- Job: a lengthwise rail low in a flooded underwater vehicle, one each side. It ties three frames and carries ballast.
- Datum: tail edge for y, centre line for x, hull axis for z.
- Frames at y 560, 852 and 1,432, with downward-facing seats at z −185 from x 139 to 201, and M6 threads at x 173.
- Fixed weight of 4.6 kg hangs below the rail: two M6 threads at y 1,270 and 1,350, x 173, for screws from above.
- Trim discs hang at x 173, y 780, 948, 1,106 and 1,178, on M6 screws put in from below: up to 1.5 kg at each.
- A hanger between the two rails bears against their inner sides at x 140, with M6 screws at y 923 and 973, z −205. It puts 4 kg on each rail.
- Load: all of this doubled in a crane snatch.
- Environment: sea water. Screws and nuts are stainless steel, and the frames are bonded to zinc anodes. Number: 2 a year.

The seats ask for a horizontal face and the hanger for a vertical one, so an angle section fits. I saw 60 × 40 × 5 mm 6061-T6 angle to 902 mm, which leaves 15 mm beyond the end frames' screws.

The rail carries about 15 kg. Doubled and put in the middle of the 580 mm span, that is 294 N × 580/4 = 43 N·m. With a section modulus of about 2,080 mm³ the stress is 20 MPa.

The trim screws come from below and can't be met with a spanner once the vehicle is closed. Their holes are therefore 8.7 mm, for pressed-in M6 nuts, and the hanger's holes take the same nuts. Frame and weight holes are 6.6 mm.

All holes are drilled from both ends in mirrored pairs. That makes 20 holes, some of them unused, but one rail then fits either side and there is one drilling jig. Hard anodising protects it, except where the pressed-in nuts break the coat. The seats of the frame screws are therefore masked from anodising, so that these screws bond the rail to the frames and their zincs.

CAD program (FreeCAD, mm):

```python
"""Keel rail. Its origin lies at the middle of its length, on the inner side and level with the frames' seats (x 140, y 996, z -185 in the vehicle). Here x runs outboard, y down and z lengthwise."""

import FreeCAD as App
import Part
from FreeCAD import Vector

SIDES = (-1, 1)  # port, starboard
AFT_Y = 560
SADDLES_Y = (852, 1432)
KEEL_Z, KEEL_LEG, KEEL_DEPTH, KEEL_WALL, KEEL_END = -185, 60, 40, 5, 15
KEEL_LENGTH, KEEL_SCREW_X = SADDLES_Y[1] - AFT_Y + 2 * KEEL_END, 33
WEIGHT_Y = 1310
WEIGHT_SCREW_Y = 40
TRIM_WELLS_Y = (780, 948, 1106, 1178)
DROP_Y = 948
HANGER_SCREW = (25, -205)
CLEARANCE = {3: 3.4, 4: 4.5, 5: 5.5, 6: 6.6, 8: 9, 10: 11, 16: 17}
CLINCH_NUTS = {4: (5.4, 7.9, 2), 6: (8.7, 11, 4)}
AHEAD = Vector(0, 1, 0)


def keel_holes(stations, d, at=(KEEL_SCREW_X, KEEL_WALL), out=AHEAD):
    """Drilled from both ends, so that one rail serves either side."""
    middle = (AFT_Y + SADDLES_Y[1]) / 2
    return [Part.makeCylinder(d / 2, KEEL_WALL + 2, Vector(*at, z) + out, -out)
            for z in sorted({side * (y - middle) for y in stations for side in SIDES})]


KEEL_BORES = (keel_holes([AFT_Y, *SADDLES_Y, *(WEIGHT_Y + side * WEIGHT_SCREW_Y for side in SIDES)], CLEARANCE[6])
              + keel_holes(TRIM_WELLS_Y, CLINCH_NUTS[6][0])
              + keel_holes([DROP_Y + end * HANGER_SCREW[0] for end in SIDES], CLINCH_NUTS[6][0], (0, KEEL_Z - HANGER_SCREW[1]), Vector(-1, 0, 0)))

points = [(0, 0), (KEEL_LEG, 0), (KEEL_LEG, KEEL_WALL), (KEEL_WALL, KEEL_WALL), (KEEL_WALL, KEEL_DEPTH), (0, KEEL_DEPTH)]
outline = Part.makePolygon([Vector(x, y, -KEEL_LENGTH / 2) for x, y in points + points[:1]])
rail = Part.Face(outline).extrude(Vector(0, 0, KEEL_LENGTH))

result = rail.cut(KEEL_BORES)
Part.show(result)
```
